- Keeps falling dust and chips off the screw and rail of a linear slide module.
- Datum: x from the motor plate's inner face, y from the centre plane, z from the module's underside.
- Between the motor plate at x 0 and the end plate's rim at x 332.5.
- Rests at z 60.5 on a bearing block (x 35 to 52.4) and on the end plate (x 326 to 332.5, 53.4 mm wide). Both have an M2.5 thread on the centre plane, at x 40 and 328.5.
- A carriage runs inside and around it: body 36 mm wide with its top at z 59.5, arms with their top at z 43, wings with inner faces at y ±29.5.
- A flat tool plate passes over it at z 65; the screw heads are 2.5 mm high.
- A hand may press on it with 50 N.
- 1,500 a year.

The carriage leaves a path shaped like an upturned channel, the same along the whole length. A 6063-T6 extrusion gives that shape, and sawing, trimming and two 2.9 mm holes finish it.

The wall is 1.5 mm, so the top lies at z 62 and the screw heads pass 0.5 mm under the tool plate. The width of 57 mm leaves 1 mm to each wing. The skirts are 18 mm deep and end 1 mm above the arms.

The skirts also make it stiff. The section has about 3,700 mm⁴, so 50 N in the middle of the 288.5 mm between screws bends it about 0.1 mm. A flat 1.5 mm strip would sag onto the carriage. At 332 mm long it has 0.25 mm free at each end.

CAD program (build123d, mm):

```python
"""Cover. x = 0 is its end at the motor plate, 0.25 from the plate; z = 0 is its top face, 62 above the module's underside."""

from build123d import *

CLEAR = {2.5: 2.9, 3: 3.4, 4: 4.5}
BASE_L = 326
DIE_R = 0.5  # corners of the extrusions
COVER_W = 57
COVER_H = 18
COVER_T = 1.5
COVER_SCREW_X = (40, 328.5)
PLATE_T = 8
RIM_T = 1.5  # rim of the end plate behind the cover
COVER_END_GAP = 0.25
COVER_L = BASE_L + PLATE_T - RIM_T - 2 * COVER_END_GAP


def across(x, way=1):
    """The plane across the travel at x, facing +x or -x; its second axis is z."""
    return Plane((x, 0, 0), x_dir=(0, way, 0), z_dir=(way, 0, 0))


def cover_section():
    """The cover's section in (y, z), hanging from its top face."""
    with BuildSketch(mode=Mode.PRIVATE) as section:
        Rectangle(COVER_W, COVER_H, align=(Align.CENTER, Align.MAX))
        with Locations((0, -COVER_T)):
            Rectangle(COVER_W - 2 * COVER_T, COVER_H, align=(Align.CENTER, Align.MAX), mode=Mode.SUBTRACT)
        fillet(section.vertices(), DIE_R)
    return section.sketch


with BuildPart() as cover:
    extrude(across(0) * cover_section(), COVER_L)
    with Locations(*[(x - COVER_END_GAP, 0) for x in COVER_SCREW_X]):
        Hole(CLEAR[2.5] / 2, COVER_T)

result = cover.part
```
